This shaft carries the rotor of a 50 W servo motor and drives the customer's coupling, which wants 8 h6, ending 25 mm in front of the motor's flange face. From that face rearwards: a seal with a 9 mm bore lies between 1.2 mm in front and 1.8 behind; a 10 x 22 x 6 bearing from 2.2 to 8.2; a rotor core, 8.96 mm bore, from 14.9 to 32.9; a 6 x 15 x 5 bearing from 39.5 to 44.5. An encoder hub with a 5.4 H7 bore starts at 47.5, seats on the shaft's end at 50.5 and is held by an M2.5 screw. Loads are 68 N sideways 12.5 mm in front of the face, 58 N lengthwise and 0.48 N m, at up to 6,000 rpm. The rotor goes in from the front through a 19.8 mm hole. 100,000 motors are made a year.

Every neighbour asks for its own diameter, so the shaft is stepped: 8, 9, 10, 12, 9, 8, 6 and 5.4 mm. It is turned from C45 bar and ground between centres, which keeps both bearing seats and the coupling end on one axis. Plain C45 is too soft under the seal: the lip rubs on the 9 mm collar at up to 2.8 m/s and wants at least 45 HRC, while the bar has well under 30 and would wear to a groove. So the collar is induction-hardened to 45 to 55 HRC after turning, at least 0.3 mm deep once ground; the grinding comes last and takes off any warp from the heat.

The 12 mm shoulder between front bearing and core is the largest step and locates both. From there the diameters fall towards each end, so every part slides over smaller ones to its seat. Lead-ins of 0.3 mm start the parts; the front bearing's shoulder stays square to give the ring a full face.

Bending is worst where the 9 mm collar meets the bearing seat: 68 N × 14.4 mm / 71.6 mm³ is 14 N/mm², which is low for C45. The core's seat is 0.04 mm larger than its bore, so the press fit also grips in rotation. The rear end has a 3.8 mm centre that lies outside the M2.5 thread, so tapping doesn't spoil it for grinding.

The part in FreeCAD (millimetres):

```python
"""Shaft."""

import math
import FreeCAD as App
import Part
from FreeCAD import Vector

PILOT_H = 3
LEAD_IN = 0.3
SHAFT_D, SHAFT_L, COLLAR_D, CENTRE_D = 8, 25, 9, 3.2  # the collar is induction-hardened to 45 to 55 HRC for the seal's lip, then ground
FRONT_BEARING = (10, 22, 6)
FRONT_Z = -8.2
REAR_BEARING = (6, 15, 5)
REAR_Z = -44.5 + 0.0
SHOULDER_D, CORE_SEAT, NECK_D, HUB_SEAT, SHAFT_END, HUB_TAP = 12, 9, 8, 5.4, -50.5, 5.5
REAR_CENTRE_D = 3.8  # a 60 degree centre that lies outside the hub screw's thread
PRESS, SLIDE = 0.004, 0.01  # middle of k5 under the inner rings, whose bearings have C3 clearance; clearance of the hub's seat in its bore
LAMINATION_T, LAMINATIONS, STACK_Z = 0.5, 36, -14.9
STACK_L = LAMINATIONS * LAMINATION_T
STACK_END = STACK_Z - STACK_L
PITCH = {2: 0.4, 2.5: 0.45, 3: 0.5, 4: 0.7}


def turned(points):
    """A profile of (diameter, z) corners, revolved about z."""
    corners = [Vector(d / 2, 0, z) for d, z in points]
    profile = Part.Face(Part.makePolygon(corners + corners[:1]))
    return profile.revolve(Vector(0, 0, 0), Vector(0, 0, 1), 360)


def drill_depth(d, depth):
    """How deep the tap drill goes for a thread of that depth."""
    return depth + 1.6 * PITCH[d]


def tapped(start, way, d, depth):
    """A blind tapped hole, with the tap drill's run-on."""
    thread = Part.makeCylinder(d / 2, depth, start, way)
    drill = Part.makeCylinder((d - PITCH[d]) / 2, drill_depth(d, depth), start, way)
    return thread.fuse(drill)


SHAFT_STEPS = [(SHAFT_D, SHAFT_L), (COLLAR_D, PILOT_H), (FRONT_BEARING[0] + PRESS, FRONT_Z + FRONT_BEARING[2] + LEAD_IN), (SHOULDER_D, FRONT_Z), (CORE_SEAT, STACK_Z), (NECK_D, STACK_END),
               (REAR_BEARING[0] + PRESS, REAR_Z + REAR_BEARING[2]), (HUB_SEAT - SLIDE, REAR_Z - 0.5)]  # diameter, and where it starts


def shaft_profile():
    """Corners from the tip to the encoder end; every step but the front bearing's shoulder has a lead-in."""
    c, points = LEAD_IN, []
    ends = [z for _, z in SHAFT_STEPS[1:]] + [SHAFT_END]
    for (d, start), end in zip(SHAFT_STEPS, ends):
        if start > FRONT_Z:
            points += [(d - 2 * c, start), (d, start - c), (d, end)]
        elif d == SHOULDER_D:
            points += [(d, start), (d, end)]
        elif start == REAR_Z + REAR_BEARING[2]:  # its lead-in runs down to the hub's seat
            points += [(d, start), (d, end + c)]
        else:
            points += [(d, start), (d, end + c), (d - 2 * c, end)]
    return points


shaft = turned([(0, SHAFT_L - CENTRE_D / 2 / math.tan(math.radians(30))), (CENTRE_D, SHAFT_L), *shaft_profile(), (REAR_CENTRE_D, SHAFT_END), (0, SHAFT_END + REAR_CENTRE_D / 2 / math.tan(math.radians(30)))])
shaft = shaft.cut(tapped(Vector(0, 0, SHAFT_END), Vector(0, 0, 1), 2.5, HUB_TAP))

result = shaft.removeSplitter()
Part.show(result)
```
